- Upright lever in a toy footballer that kicks with one leg or the other, depending on which way it turns.
- Datum: its axis, and the height of its lower shoulder; sizes in mm.
- It turns in the case's holes: 2.55 wide below the shoulder, and 2.12 wide in the roof, whose inside is at 29.7.
- Each leg has a plastic pin, 3.2 across, lying crosswise from x = 5.4 to 9.4 on its side. At rest the pins' centres are 3.0 ahead of the axis, at height 2.6. A kick pushes one 5.5 further forward; it dips to 2.0 on the way.
- The case is open to 10.3 on each side.
- Pegs swing past the axis between heights 10.4 and 16.6, with their tips 2.6 from it.
- A clutch gear (bore 4, foot at 26) drives it by a 1.5 × 12 steel cross pin at height 28. A spring 5.7 across and 8 long stands under the gear.
- Torque: 80 mN m at most.
- 200,000 a year.

Everything hangs on one axis, so the rocker is one moulding: paddle, stem, spring collar and both journals. Acetal slides well on the pins and in the case. The mould parts through the axis, which frees all the shoulders.

The paddle has a round tip, 2.6 mm across, centred 8.5 mm out on each side. To push a pin 5.5 mm it turns about 41 degrees, and its tip moves in to 6.4 mm, still on the pin's straight part. It spans heights 0.5 to 4.5, so it covers the pin's dip.

At full swing the tip pushes with 80 / 6.4 = 12.5 N, of which 9.4 N bends the paddle. Beside the stem, 6.6 mm in, a section of 2.2 × 4 mm sees 9.4 × 6.6 / 3.2 = 19 MPa.

The stem is 3.8 mm thick and clears the pegs by 0.7 mm. The 5.7 mm collar would not, so it starts at 16.8, above them. Its top at 18 gives the spring its 8 mm. The cross hole is 1.45 mm, to grip the pin.

CAD program (FreeCAD, mm):

```python
"""Rocker. Turned one way it pushes the left leg's pin forward, the other way the right leg's."""

import math
import FreeCAD as App
import Part
from FreeCAD import Vector

PIN_D = 2  # the upper journal
ROCKER_R = 8.5
ROCKER_TIP_D = 2.6
PADDLE = (0.5, 4.5)
PADDLE_T = 2.2
STEM_D = 3.8
STEM_COLLAR = (16.8, 18)
STEM_TOP = 29.4
JOURNAL_D = 2.4
CLUTCH_SPRING = (0.7, 5.7, 8, 11)  # wire, outside, fitted and free length: 11 N
CLUTCH_FOOT = STEM_COLLAR[1] + CLUTCH_SPRING[2]
CLUTCH_FLOOR = 0.9  # of the clutch gear, under the 90 degree grooves in which the cross pin lies
CLUTCH_PIN = (1.5, 12)
CLUTCH_PIN_AT = CLUTCH_FOOT + CLUTCH_FLOOR + CLUTCH_PIN[0] * math.sqrt(0.5)


def rod(d, start, end):
    """An upright cylinder on the Z axis."""
    return Part.makeCylinder(d / 2, end - start, Vector(0, 0, start))


def paddle():
    """A flat bar with a round tip at each end, a little thicker than the bar."""
    half, tip = PADDLE_T / 2, ROCKER_TIP_D / 2
    x = ROCKER_R - math.sqrt(tip**2 - half**2)  # where the tips meet the flats
    z = PADDLE[0]
    a, b, c, d = Vector(-x, -half, z), Vector(x, -half, z), Vector(x, half, z), Vector(-x, half, z)
    edges = [
        Part.LineSegment(a, b).toShape(),
        Part.Arc(b, Vector(ROCKER_R + tip, 0, z), c).toShape(),
        Part.LineSegment(c, d).toShape(),
        Part.Arc(d, Vector(-ROCKER_R - tip, 0, z), a).toShape(),
    ]
    return Part.Face(Part.Wire(edges)).extrude(Vector(0, 0, PADDLE[1] - PADDLE[0]))


low, high = STEM_COLLAR
pin = rod(PIN_D, STEM_TOP, STEM_TOP + 1.6)
pin = pin.makeFillet(0.3, [e for e in pin.Edges if e.CenterOfMass.z > STEM_TOP + 1.5])

rocker = rod(STEM_D, 0, STEM_TOP).multiFuse([rod(JOURNAL_D, -1.5, 0), rod(CLUTCH_SPRING[1], low, high), pin]).removeSplitter()
rocker = rocker.cut(Part.makeCylinder((CLUTCH_PIN[0] - 0.05) / 2, 6, Vector(0, -3, CLUTCH_PIN_AT), Vector(0, 1, 0)))
rocker = rocker.fuse(paddle()).removeSplitter()

result = rocker
Part.show(result)
```
